This part holds a strapped row of capacitor cans down by gripping the rolled seam of the end can, pulled by an M4 x 40 screw with a 9 mm spring washer. Taking the can's axis and the top of its seam as datum, the seam runs from 21.45 to 23.35 mm radius with the can's cover 4 mm down inside it, a strap 9.5 mm wide lies at 22.75 mm radius centred 28.5 mm down, and the screw's axis is 30.75 mm out; its threaded anchor starts 67 mm down and its lock nut ends 72 mm down. The screw pulls with up to 150 N, the row may stand up to 1 mm further out, and the yearly need is 20,000.

A strip bent over the seam and down to an ear does the job, so I stamp it in a progressive die from S355, 1.5 mm thick and 16 mm wide.

The lip turns down at 60 degrees inside the seam. It ends 2 mm below the seam's top, which leaves 2 mm to the cover. The lip is straight and the seam is round, so I set it back far enough to clear the seam by about 1 mm at the corners of its tip.

The screw pulls outside the leg and swings the lower end inwards. The leg therefore leans in by 1.4 degrees to rest on the strap. Its bending stress is 150 N x 7.4 mm / 6 mm³ = 185 MPa, about half the yield.

The ear's top is 43 mm down. That keeps it 22.5 mm above the anchor, so the two never meet, and leaves about 11 mm of screw beyond the nut. A slot of 4.5 x 5.5 mm lets the hook follow a long row.

The model, in CadQuery:

```python
"""Hook. The origin is in the middle of the row, 71.25 inboard of the end can's axis and 100 below the top of its seam; Z points up."""

from math import cos, radians, sin, tan
import cadquery as cq

CANS = 4
CAN_R = 22.25
CAN_H = 98.5
CAN_T, COVER_T = 0.5, 0.3  # the cover bulges under pressure to disconnect a failed can
SEAM_R = CAN_R + CAN_T + 2 * COVER_T
BOARD_T = 3
PITCH = 2 * CAN_R + BOARD_T
CAN_X = [(i - (CANS - 1) / 2) * PITCH for i in range(CANS)]
SHEET = 1.5
CLAMP_W = 16
CLAMP_BEND = 1.2
EAR_END = 106.5
HOOK_EAR_Z = 57
HOOK_LEAN = 1.4
HOOK_TOP, HOOK_LIP, LIP_ANGLE, HOOK_PLAY, HOOK_SLOT = 5, 2.7, 60, 0.3, 1
SCREW_X = 102
SCREW_HOLE = 4.5


def bent_strip(line, bend, thickness, width, plane):
    """A strip whose middle follows the line."""
    points = [cq.Vector(x, y, 0) for x, y in line]
    ways = [(b - a).normalized() for a, b in zip(points, points[1:])]
    normals = [cq.Vector(-w.y, w.x, 0) for w in ways]
    mitres = [(m + n) * (1 / (1 + m.dot(n))) for m, n in zip(normals, normals[1:])]
    mitres = [normals[0], *mitres, normals[-1]]
    left = [p + m * (thickness / 2) for p, m in zip(points, mitres)]
    right = [p - m * (thickness / 2) for p, m in zip(points, mitres)]

    inner, outer = [], []
    for i in range(1, len(points) - 1):
        turns_left = ways[i - 1].cross(ways[i]).z > 0
        inner.append(left[i] if turns_left else right[i])
        outer.append(right[i] if turns_left else left[i])

    strip = cq.Workplane(plane).polyline(left + right[::-1]).close().extrude(width / 2, both=True)
    for corners, radius in ((inner, bend), (outer, bend + thickness)):
        edges = [
            strip.edges(cq.selectors.NearestToPointSelector(strip.plane.toWorldCoords(c).toTuple())).val()
            for c in corners
        ]
        strip = strip.newObject(edges).fillet(radius)
    return strip


def hook_line():
    """Over the seam and down; the leg leans in on the upper strap. The screw is set to 0.12 N m (150 N at most) and locked."""
    top, ear = CAN_H + 1.5 * SHEET, HOOK_EAR_Z - SHEET / 2
    x = CAN_X[-1] + SEAM_R + SHEET / 2 + HOOK_PLAY
    heel, lip = x - (top - ear) * tan(radians(HOOK_LEAN)), x - HOOK_TOP
    tip = (lip - HOOK_LIP * cos(radians(LIP_ANGLE)), top - HOOK_LIP * sin(radians(LIP_ANGLE)))
    return [(EAR_END, ear), (heel, ear), (x, top), (lip, top), tip]


strip = bent_strip(hook_line(), CLAMP_BEND, SHEET, CLAMP_W, "XZ")
slot = (  # the slot lets the hook follow a long bundle
    cq.Workplane("XY", origin=(SCREW_X - HOOK_SLOT / 2, 0, HOOK_EAR_Z))
    .slot2D(HOOK_SLOT + SCREW_HOLE, SCREW_HOLE)
    .extrude(-SHEET)
)
hook = strip.cut(slot)

result = hook
```
